A small aircraft lands on four legs, each a metal tube of 16 mm outside and 14 mm inside diameter that leans 22° from the vertical, and this part ends the leg and softens the touch-down on paving or wet grass. The centre of the tube's end stands 9.4 mm above the ground, and the foot takes 125 N straight up in a loaded landing at 1 m/s; 400 are needed a year, they live outdoors in sun and rain, and they must not come off when the leg is dragged.

Because the leg leans, the ground never meets the foot square on. A 24 mm ball gives the same contact at any angle, and it puts the tube's end at the height asked.

EPDM stands sun and rain. The tube's end presses on it with 116 N along the leg over 47 mm², which is 2.5 MPa. The seat is a ledge from 12 to 16.1 mm across, so the whole wall of the tube is supported. Inside the ledge a hollow leaves 5 mm of rubber at the bottom, which can bulge upward under load.

The bore covers about 17 mm of the tube, with 0.1 mm on the diameter for adhesive. The bond alone keeps the foot on: a drag of 125 N along the leg would shear its 820 mm² or so by 0.15 MPa. That is little, but EPDM takes adhesive poorly, so the bore must be cleaned and primed for a cyanoacrylate. Above its equator the outside narrows to a neck of 18.4 mm, with less than 0.1 mm of undercut near the top, which rubber passes easily. A plain two-part mould that parts at the equator therefore releases it, with one pin for the bore.

CAD program (CadQuery, mm):

```python
"""Ball foot. The origin is the ball's centre, 12 mm above the ground; z runs up the leaning leg."""

from math import atan2, cos, radians, sin
import cadquery as cq

LEAD_IN = 0.4
ARM_Z = 155
LEG_LEAN = 22
LEG_START = 13
LEG_LENGTH = 144
FOOT_D, FOOT_NECK_D, FOOT_NECK_H, FOOT_BORE, FOOT_HOLLOW_D = 24, 18.4, 14, 16.1, 12
FOOT_S = (ARM_Z - FOOT_D / 2) / cos(radians(LEG_LEAN))  # down the leg's axis, from a point ARM_Z above the ground to the ball's centre; the tube starts LEG_START down from that point
FOOT_FLOOR = FOOT_S - LEG_START - LEG_LENGTH

ball, waist = FOOT_D / 2, radians(25)
shoulder = (ball * cos(waist), ball * sin(waist))

# the hollow's round bottom, level where it meets the axis
hollow_depth = FOOT_FLOOR - (5 - ball)
hollow_r = ((FOOT_HOLLOW_D / 2) ** 2 + hollow_depth**2) / (2 * hollow_depth)
half = atan2(hollow_depth, FOOT_HOLLOW_D / 2)
hollow_mid = (hollow_r * sin(half), 5 - ball + hollow_r * (1 - cos(half)))

result = (
    cq.Workplane("XZ")
    .moveTo(0, -ball)
    .threePointArc((ball, 0), shoulder)
    .tangentArcPoint((FOOT_NECK_D / 2, FOOT_NECK_H), relative=False)
    .lineTo(FOOT_BORE / 2 + LEAD_IN, FOOT_NECK_H)
    .lineTo(FOOT_BORE / 2, FOOT_NECK_H - LEAD_IN)
    .lineTo(FOOT_BORE / 2, FOOT_FLOOR)
    .lineTo(FOOT_HOLLOW_D / 2, FOOT_FLOOR)
    .threePointArc(hollow_mid, (0, 5 - ball))
    .close()
    .revolve(360, (0, 0, 0), (0, 1, 0))
)
```
